An arm's lift ends where nuts on a hanging M16 rod meet a bracket. I need the piece that holds the rod's upper end.

It sits under the middle of a steel bridge plate, 50 × 110 mm and 15 mm thick. Take the plate's underside as datum. The rod hangs square to it and starts 2 mm below. The upper stop nut is fixed on the rod and begins 71 mm below the datum. Keep at least 10 mm free above that nut, with whatever locks the rod included.

The rod pulls with up to 16 kN when the empty arm is driven against its upper stop. It must not turn by itself, yet the workshop must be able to replace it. Indoors, 150 a year.

A sawn piece of 40 mm square S235 bar does this, welded under the bridge. The 50 mm plate leaves 5 mm on each side for the seam. Round all four sides that is 160 mm of weld, and with a 3 mm throat 16 kN makes 33 MPa.

The block is 41 mm long and threaded M16 right through, so 39 mm of rod is engaged. With a 15 mm jam nut below it the stack ends at 56 mm, 15 mm above the stop nut.

A second lock is an M6 set screw from one side, halfway up. The metal there is 12 mm thick, so a 12 mm screw ends flush. Its cross hole is drilled before the M16 thread is cut, so that no drill crosses a thread.

CAD program (CadQuery, mm):

```python
"""Clevis block. Its lower end lies on z = 0; its top, z = 41, meets the underside of the bridge."""

import cadquery as cq

STOP_BLOCK = 40
STOP_BLOCK_L = 41

nut = (
    cq.Workplane("XY")
    .box(STOP_BLOCK, STOP_BLOCK, STOP_BLOCK_L, centered=(True, True, False))
    .faces(">Z")
    .workplane(centerOption="CenterOfBoundBox")
    .hole(16)
    .faces("<Y")
    .workplane(centerOption="CenterOfBoundBox")
    .hole(6, STOP_BLOCK / 2)
)

result = nut
```
